Where the propeller shaft leaves a boat's motor pod, a cap must hold the bearing, keep water out and give fishing line no way to the seals.

Distances are from the tube's rear face, "in" toward the motor and "out" toward the propeller.
- Tube: 92 outside, mouth 82 for 12 mm in, cone to an 80 bore at 15 in. Three M4 screws enter at 6 in, 120° apart; they also hold a propeller guard.
- Bearing 15 x 32 x 9, from 15 to 24 in.
- O-ring 75 x 3.
- Shaft: 15 mm, hard and ground, through the cap. Two lip seals 15 x 26 x 7 run on it, with grease between.
- Propeller: a turning skirt, 33.2 inside, reaches from 25 out to 15 out.

In reverse the bearing pushes outward with up to 300 N. Half a metre of salt water; 120 a year.

Everything that must be concentric with the shaft is cut in one chucking: spigot, O-ring groove, bearing seat and seal seat. The material is 6061-T6 bar, painted after turning, with the spigot, its groove, both seats and the threads masked: the spigot has only 0.03 mm to spare all round in the 80 bore, less than a coat of paint.

From the inside, the 32 mm bearing seat is 9 deep and ends on a floor that takes reverse thrust. Beyond it a 26 mm bore, 15 deep, holds both seals with 1 mm to spare behind the bearing. The shaft then passes through a 16 mm hole, 0.5 mm clear all round.

The O-ring sits 19 mm in, on the 80 bore, past the screw holes; a groove 2.4 deep squeezes it by a fifth. The M4 holes are blind, so they open no leak.

Outside, a cone leads the water from the tube down toward the hub. A boss 32 across reaches 19 mm out and so stands 4 mm inside the propeller's skirt, with a 0.6 mm gap: line has to turn two corners to reach the shaft.

The part in FreeCAD (millimetres):

```python
"""Pod tail."""

from math import cos, radians, sin
import FreeCAD as App
import Part
from FreeCAD import Vector

POD_D = 92
POD_BORE = 80
SPIGOT = 24
POD_SCREW_IN, POD_SCREW_ANGLES, ORING_IN, ORING_CORD = 6, (0, 120, 240), 19, 3
MOUTH_D = 82
MOUTH_L = 12
BEARING = (15, 32, 9)
JOURNAL_SEAL = (26, 7)
BEARING_PRESS, SEALS = 0.015, 2  # the room between the two lips is packed with grease
TAIL_CONE = 13
TAIL_END = 19
GUARD_D = 32
Z = Vector(0, 0, 1)


def drill(body, spots, way, d, depth, point=False):
    """Holes from spots into the part that is open; a blind one ends flat, or with point in the drill's point."""
    for spot in spots:
        body = body.cut(Part.makeCylinder(d / 2, depth, spot, way))
        if point:
            body = body.cut(Part.makeCone(d / 2, 0, 0.3 * d, spot + way * depth, way))
    return body


def turned(profile):
    """A body about z through the corners (r, z)."""
    points = [Vector(r, 0, z) for r, z in profile]
    return Part.Face(Part.makePolygon(points + points[:1])).revolve(Vector(0, 0, 0), Z, 360)


def toward(angle):
    return Vector(cos(radians(angle)), sin(radians(angle)), 0)


def radial_holes(body, z, radius, d, depth, point=False):
    for angle in POD_SCREW_ANGLES:
        body = drill(body, [toward(angle) * radius + Z * z], toward(angle) * -1, d, depth, point)
    return body


def spigot_profile():
    """What the cap pushes into the pod tube, from the bearing seat outward; z = 0 is the shoulder, which meets the tube's rear face, and z points out toward the propeller."""
    r, root, seat, wide = POD_BORE / 2 - 0.03, POD_BORE / 2 - 0.8 * ORING_CORD, (BEARING[1] - BEARING_PRESS) / 2, 2
    mouth = MOUTH_D / 2 - 0.1
    return [(seat, BEARING[2] - SPIGOT), (seat, 0.5 - SPIGOT), (seat + 0.5, -SPIGOT), (r - 0.5, -SPIGOT), (r, 0.5 - SPIGOT),
            (r, -ORING_IN - wide), (root, -ORING_IN - wide), (root, wide - ORING_IN), (r, wide - ORING_IN), (r, -MOUTH_L), (mouth, 1 - MOUTH_L), (mouth, 0), (POD_D / 2, 0)]


def end_cap(profile):
    cap = turned(spigot_profile() + profile)
    cap = radial_holes(cap, -POD_SCREW_IN, MOUTH_D / 2, 4, 9)
    cap = radial_holes(cap, -POD_SCREW_IN, MOUTH_D / 2, 3.3, 12, point=True)
    return cap.removeSplitter()


floor, seal, shaft, boss = BEARING[2] - SPIGOT, JOURNAL_SEAL[0] / 2, BEARING[0] / 2 + 0.5, GUARD_D / 2
stop = floor + 1 + SEALS * JOURNAL_SEAL[1]

result = end_cap([(POD_D / 2, 3), (25, TAIL_CONE), (boss, TAIL_CONE), (boss, TAIL_END), (shaft, TAIL_END), (shaft, stop), (seal, stop), (seal, floor)])
Part.show(result)
```
